Under a moving aluminium sled hangs a plate with two small stepper motors. Four of these distance pieces hold it, 1,200 a year. The facing surfaces must be 25 mm apart. Sled and plate each have bored seats, 10 mm across and 2 mm deep, at x ±36 and y ±32 mm from the axis of a screw that one motor drives directly through a rigid joint; the plate must therefore not shift sideways. The sled's seats have M4 threads at their centres, and the plate's have clearance holes. The screw can push or pull with 29 N.

Besides setting the distance, these pieces have to locate the motor, so they act as dowels. Each is 29 mm long: the 25 mm gap plus 2 mm in each seat. The outside is turned to 9.96 mm, which leaves 0.04 mm in the 10 mm seats.

A 4.5 mm bore lets one M4 screw pass through plate and standoff into the sled and clamp the stack. That leaves π/4 × (9.96² − 4.5²) = 62 mm² of section, so even the full 29 N on one piece is under 0.5 MPa. The clamping screw presses far harder: an M4 of class 8.8, fully tightened, pulls with about 4 kN. That is 65 MPa in the section, and 83 MPa on the end faces, where the broken edges leave 48 mm². 6061-T6 yields at 240 MPa or more, so location, not strength, sets the diameter.

I turn them from 11 mm 6061-T6 bar. At 1,200 a year a plain, symmetrical sleeve keeps the work short, and either end fits either seat. All edges are broken by 0.3 mm, which helps them find the seats.

CAD program (build123d, mm):

```python
"""Standoff."""

from build123d import *

CLEAR = {3: 3.4, 4: 4.5, 5: 5.5}
STANDOFF_L = 25
STANDOFF_SEAT = (10, 2)
STANDOFF_PLAY = 0.04


def outline(corners):
    """A polygon of (x, y) or (x, y, corner radius)."""
    if sum(a[0] * b[1] - b[0] * a[1] for a, b in zip(corners, [*corners[1:], corners[0]])) < 0:
        corners = corners[::-1]
    with BuildSketch() as sketch:
        Polygon(*[c[:2] for c in corners], align=None)
        for x, y, radius in (c for c in corners if len(c) == 3):
            fillet(sketch.vertices().sort_by_distance((x, y, 0))[0], radius)
    return sketch.sketch


def turned(section):
    revolve(Plane.XZ * outline(section), Axis.Z)


def ring_section(bore, outside, length, edge=0.3):
    """A sleeve with all four edges broken: the outside from the bottom up, then the bore from the top down."""
    a, b = bore / 2, outside / 2
    return [(b - edge, 0), (b, edge), (b, length - edge), (b - edge, length), (a + edge, length), (a, length - edge), (a, edge), (a + edge, 0)]


STANDOFF = ring_section(CLEAR[4], STANDOFF_SEAT[0] - STANDOFF_PLAY, STANDOFF_L + 2 * STANDOFF_SEAT[1])
section = STANDOFF

with BuildPart() as part:
    turned(section)

result = part.part
```
